This cap closes the rod end of a gripper's air cylinder and joins it to the housing. 6 bar, 500 a year.

Datum: the plane where the tube ends, on the rod's axis; plus is into the tube. The tube's bore is a flat oval, 54 x 26 mm, sealed by an O-ring of 2 mm cord. Four M5 tie screws pass at ±30 and ±13 mm.

Extended, the piston stops at +5.5 on two damper rings, 11 x 3 mm, at ±17.5. Its 16 mm spear then reaches −9.5 and runs in a cushion seal, 22 x 5.2 mm. The 12 mm rod needs a seal 20 x 5 mm. Behind that, a guide bush with a 20 mm spigot, 6 mm long, enters from the housing and centres the cap.

On one narrow side, at −11.5, goes a G1/4 port. On the other, at −11.5 and 3 mm below the axis, an M4 screw holds the sensor unit.

What lies on the axis sets the length. From the housing side, 6 mm of bush spigot and 6 mm for the rod seal make a 20 mm bore 12 mm deep. From the tube side, the spear needs a 17 mm recess 15.5 mm deep, with the cushion seal's groove inside it. With a 1.5 mm wall between them that is 29 mm: a 24 mm cap and a 5 mm spigot in the tube. The spigot has 0.15 mm of play and carries the O-ring.

All of this is cut from two opposite ends and the sides, so I mill it from 6061-T6 flat bar. At 69 x 36 mm it just encloses the tie screws.

The port's core stops 16.5 mm from the axis, clear of the rod seal's bore. A 4.5 mm passage leads on into the recess beneath the cushion seal, so leaving air must pass the spear. The damper seats are 2.45 mm deep, so a free ring would stand 0.55 mm proud. At 10.6 mm wide they pinch the rings, which rise by about 0.2 mm more, to about 0.75 mm; the piston's full push squeezes them to 0.5 mm at its stop. A 30 degree lead-in protects the rod seal on its way in.

The part in CadQuery (millimetres):

```python
"""Front cap."""

from math import cos, radians, sin, sqrt, tan
import cadquery as cq

PITCH = {3: 0.5, 4: 0.7, 5: 0.8, 6: 1.0, 8: 1.25}  # ISO metric coarse
CLEARANCE = {3: 3.4, 4: 4.5, 5: 5.5, 6: 6.6}
LEAD_IN = 0.5
SPIGOT_EDGE = 0.3
SEAL_LEAD_ANGLE = 30  # of the lead-ins that a seal passes
DAMPER_PRESS = 0.4
SHAFT_Y = 36.5
OPENING = 90
CRANK = 20
LINK = 24
OVER_CENTRE = 2  # degrees that the links stand past dead centre when the piston lies on the rear cap
PIN_Y = SHAFT_Y - LINK * cos(radians(OVER_CENTRE))
CLOSED_X = CRANK + LINK * sin(radians(OVER_CENTRE))
OPEN_X = CRANK * cos(radians(OPENING)) - sqrt(LINK**2 - (SHAFT_Y - CRANK * sin(radians(OPENING)) - PIN_Y) ** 2)
STROKE = CLOSED_X - OPEN_X
HOUSING_END = 97
FRONT_CAP = 24
TUBE_LENGTH = 80
END_WIDTH = 69
END_HEIGHT = 36
TUBE_X = HOUSING_END + FRONT_CAP
REAR_X = TUBE_X + TUBE_LENGTH
BORE_WIDTH = 54
BORE_HEIGHT = 26
TIE_Y = 30
TIE_Z = 13
TIE_M = 5
PORT_D = 13.16
PORT_CORE = 11.8
PORT_THREAD = 11
PORT_DEPTH = 18
PORT_FROM_TUBE = 11.5
PASSAGE_D, PASSAGE_FROM_TUBE, PASSAGE_END = 4.5, 8.1, 3.5  # from the port's floor into the cap's centre
SPIGOT = 5
SPIGOT_PLAY = 0.15
RING_GROOVE = 2.7
RING_SQUEEZED = 1.6
RING_AT = 2.5
PISTON_THICK = 24
PAD_HEIGHT = 1
PISTON_X = REAR_X - SPIGOT - PAD_HEIGHT - PISTON_THICK
DAMPER_OD = 11
DAMPER_THICK = 3
DAMPER_Y = 17.5
OPEN_SQUEEZE = 0.05
OPEN_GAP = PISTON_X - STROKE - TUBE_X - SPIGOT
DAMPER_PROUD = OPEN_GAP + OPEN_SQUEEZE
DAMPERS = [(i * DAMPER_Y, 0) for i in (-1, 1)]
CUSHION_SEAL_D, CUSHION_SEAL_H, CUSHION_SEAL_AT = 22, 5.2, 4.5
CUSHION_MOUTH, CUSHION_BORE, CUSHION_DEPTH = 20, 17, 15.5
GLAND_SPIGOT = 6
ROD_SEAL_D = 20
ROD_SEAL_GROOVE = 6
ROD_SEAL_LEAD = 2
ROD_PASSAGE = 12.5
BLOCK_AT = TUBE_X - PORT_FROM_TUBE
FIX_Y = 3
FIX_M = 4
FIX_THREAD = 10.5


def drill_depth(m, thread):
    return thread + 1.6 * PITCH[m]


def oval(z=0.0, grow=0.0):
    """The cylinder's bore, grown all round."""
    return cq.Workplane("XY", origin=(0, 0, z)).slot2D(BORE_WIDTH + 2 * grow, BORE_HEIGHT + 2 * grow)


TIE_HOLES = [(i * TIE_Y, j * TIE_Z) for i in (-1, 1) for j in (-1, 1)]


def oval_groove(z, width, depth):
    """Round a spigot or the piston; depth counts from the cylinder's bore."""
    outside = oval(z, 1).extrude(width / 2, both=True)
    return outside.cut(oval(z, -depth).extrude(width / 2, both=True))


# The cap under z = 0 with its spigot above
spigot = (
    oval(grow=-SPIGOT_PLAY)
    .extrude(SPIGOT)
    .faces(">Z")
    .edges()
    .chamfer(SPIGOT_EDGE)
    .cut(oval_groove(RING_AT, RING_GROOVE, RING_SQUEEZED))
)
cap = (
    cq.Workplane("XY")
    .box(END_WIDTH, END_HEIGHT, FRONT_CAP, centered=(True, True, False))
    .translate((0, 0, -FRONT_CAP))
    .union(spigot)
)

# Tie rods
cap = (
    cap.copyWorkplane(cq.Workplane("XY"))
    .pushPoints(TIE_HOLES)
    .circle(CLEARANCE[TIE_M] / 2)
    .cutBlind(-FRONT_CAP)
)

# The dampers' seats
top = cq.Workplane("XY", origin=(0, 0, SPIGOT))
cap = (
    cap.copyWorkplane(top)
    .pushPoints(DAMPERS)
    .circle((DAMPER_OD - DAMPER_PRESS) / 2)
    .cutBlind(-(DAMPER_THICK - DAMPER_PROUD))
)
cap = cap.faces(">Z").edges("%CIRCLE").edges(cq.selectors.RadiusNthSelector(0)).chamfer(SPIGOT_EDGE)

# The port and its passage
port = cq.Workplane("YZ", origin=(-END_WIDTH / 2, 0, -PORT_FROM_TUBE))
passage = cq.Workplane("YZ", origin=(-END_WIDTH / 2, 0, -PASSAGE_FROM_TUBE))
cap = cap.copyWorkplane(port).circle(PORT_D / 2).cutBlind(PORT_THREAD)
cap = cap.copyWorkplane(port).circle(PORT_CORE / 2).cutBlind(PORT_DEPTH)
cap = cap.copyWorkplane(passage).circle(PASSAGE_D / 2).cutBlind(END_WIDTH / 2 - PASSAGE_END)

# The cushion's bore and seal
cap = cap.copyWorkplane(top).cskHole(CUSHION_MOUTH, CUSHION_MOUTH + 2 * LEAD_IN, 90, CUSHION_SEAL_AT)
cap = cap.copyWorkplane(top).circle(CUSHION_BORE / 2).cutBlind(-CUSHION_DEPTH)
cap = (
    cap.copyWorkplane(cq.Workplane("XY", origin=(0, 0, SPIGOT - CUSHION_SEAL_AT)))
    .circle(CUSHION_SEAL_D / 2)
    .cutBlind(-CUSHION_SEAL_H)
)

# The rod's seal, with a lead-in, and its passage
front = cq.Workplane(cq.Plane(origin=(0, 0, -FRONT_CAP), xDir=(1, 0, 0), normal=(0, 0, -1)))
cap = cap.copyWorkplane(front).cskHole(
    ROD_SEAL_D,
    ROD_SEAL_D + 2 * ROD_SEAL_LEAD * tan(radians(SEAL_LEAD_ANGLE)),
    2 * SEAL_LEAD_ANGLE,
    GLAND_SPIGOT + ROD_SEAL_GROOVE,
)
cap = cap.copyWorkplane(front).circle(ROD_PASSAGE / 2).cutBlind(-(FRONT_CAP + SPIGOT))

# A blind thread and the core hole under it
fixing = cq.Workplane("YZ", origin=(END_WIDTH / 2, -FIX_Y, BLOCK_AT - TUBE_X))
cap = cap.copyWorkplane(fixing).circle(FIX_M / 2).cutBlind(-FIX_THREAD)
cap = (
    cap.copyWorkplane(fixing)
    .circle(round(FIX_M - PITCH[FIX_M] + 0.01, 1) / 2)
    .cutBlind(-drill_depth(FIX_M, FIX_THREAD))
)

result = cap
```
